- Closes the battery opening on top of a drone's pod. It comes off at every battery change.
- Positions along the centreline, in mm ahead of the wing's trailing edge.
- The opening runs from 111.5 to 440.5 and is 106 wide at most, with a smooth curved outline.
- Round it is a land about 4.4 wide, 1.8 below the pod's domed surface.
- Two hollow posts, 12 across, are bonded underneath at 172.5 and 412. The screws in them have ferrules 6.4 across and are turned from above.
- Air lifts the cover with about 20 N at 120 km/h.
- Gloved hands, sun and rain.
- The pod has a drain below the opening, on the centreline at 122.
- It must not stand above the pod.
- 300 a year.

The cover continues a double-curved dome, so it is thermoformed in ASA over a shape that matches the pod, then trimmed and painted.

It is 1.2 mm thick and lies 0.4 below the pod's surface, with 0.2 mm between its underside and the land. That leaves room for paint and for small errors of forming.

The edge overlaps the opening by 2.5 mm all round. About 2 mm stays free to the land's sloping flank along the sides, and about 1 mm at the nose and tail, where the dome is steep, so the cover drops in without being aimed. The two screws then locate it.

Holes of 7 mm above the posts let the ferrules and a key through, while the rest of each post's end is bonded. At the tail a shallow notch, 2.2 mm deep, gives a bare finger nail a hold. Even there the cover reaches 0.3 mm past the opening.

A gloved hand finds no hold, as the gap under that edge is only 0.2 mm. So the cover has a 6 mm hole on the centreline at 122, through which the short arm of the screws' key hooks under it and lifts it. The arm is turned forward, as the land begins 7.5 mm behind the hole. Rain that enters there drips on to the pod's drain.

The model, in CadQuery:

```python
"""Hatch cover. x runs across the pod, y aft from the wing's trailing edge, so that places ahead of it are negative, and z up from the wing's chord plane."""

import math
import cadquery as cq

POD_WALL = 1.2
POD_MIDDLE = -290
POD_HIGH, POD_FULL, POD_LEAN = 70, 2.8, 0.03
POD_FOOT = [(0, -92), (25, -94.5), (45, -100.5), (67, -113), (90, -137), (106, -165), (117.5, -202), (123, -250), (123.5, -300), (122, -345), (114.5, -374), (104, -396), (91, -419), (75, -437.5), (55, -448.5), (30, -453), (0, -454)]
HATCH = [(0, -111.5), (16, -113.5), (30, -122.5), (41.5, -147), (48.5, -198), (52.5, -265), (53, -330), (52, -375), (48.5, -402), (42, -421), (28, -434.5), (0, -440.5)]
LAND = 4.5
RECESS = 1.8
LATCH_Y = -172.5
KEY_Y = -412
DRAIN_Y = -122


def both_sides(half):
    """A closed outline from its half at +x."""
    return [*half, *((-x, y) for x, y in reversed(half) if x)]


def inset_points(half, inset):
    points = [cq.Vector(*p) for p in both_sides(half)]
    ways = [(b - a).normalized() + (c - b).normalized() for a, b, c in zip([points[-1], *points], points, [*points[1:], points[0]])]
    return [p + cq.Vector(w.y, -w.x).normalized() * inset for p, w in zip(points, ways)]


def oval(half, inset=0.0, share=1.0, z=0.0):
    """A smooth closed line at height z through a half outline: inset, then drawn in toward the pod's middle by the share."""
    plain, steps = inset_points(half, 0), [0.0]
    for a, b in zip(plain, [*plain[1:], plain[0]]):
        steps.append(steps[-1] + (b - a).Length)
    drawn = [cq.Vector(p.x * share, POD_MIDDLE + (p.y - POD_MIDDLE) * share, z) for p in inset_points(half, inset)]
    return cq.Wire.assembleEdges([cq.Edge.makeSpline(drawn, periodic=True, parameters=steps)])


def dome(inset):
    """The pod above the chord plane, lofted through level rings."""
    rings = []
    for degrees in range(0, 82, 9):
        c, s = math.cos(math.radians(degrees)), math.sin(math.radians(degrees))
        r = (c ** POD_FULL + s ** POD_FULL) ** (-1 / POD_FULL)
        share = r * c * (1 - POD_LEAN * r * s)
        rings.append(oval(POD_FOOT, inset, share, (POD_HIGH - inset) * r * s))
    return cq.Workplane(obj=cq.Solid.makeLoft(rings))


HATCH_UNDER = RECESS - 0.2


def hatch_plan(height):
    return (
        cq.Workplane("XY")
        .add(oval(HATCH, 2 - LAND))
        .toPending()
        .extrude(height)
        .pushPoints([(0, LATCH_Y), (0, KEY_Y)])
        .circle(3.5)
        .extrude(height, combine="cut")
        # a notch at the tail, for a finger nail
        .pushPoints([(0, HATCH[0][1] + 0.3 + 12)])
        .circle(12)
        .extrude(height, combine="cut")
        # the screws' key hooks in here and lifts the cover
        .pushPoints([(0, DRAIN_Y)])
        .circle(3)
        .extrude(height, combine="cut")
    )


result = (
    dome(HATCH_UNDER - POD_WALL)
    .cut(dome(HATCH_UNDER))
    .intersect(hatch_plan(POD_HIGH + 10))
)
```
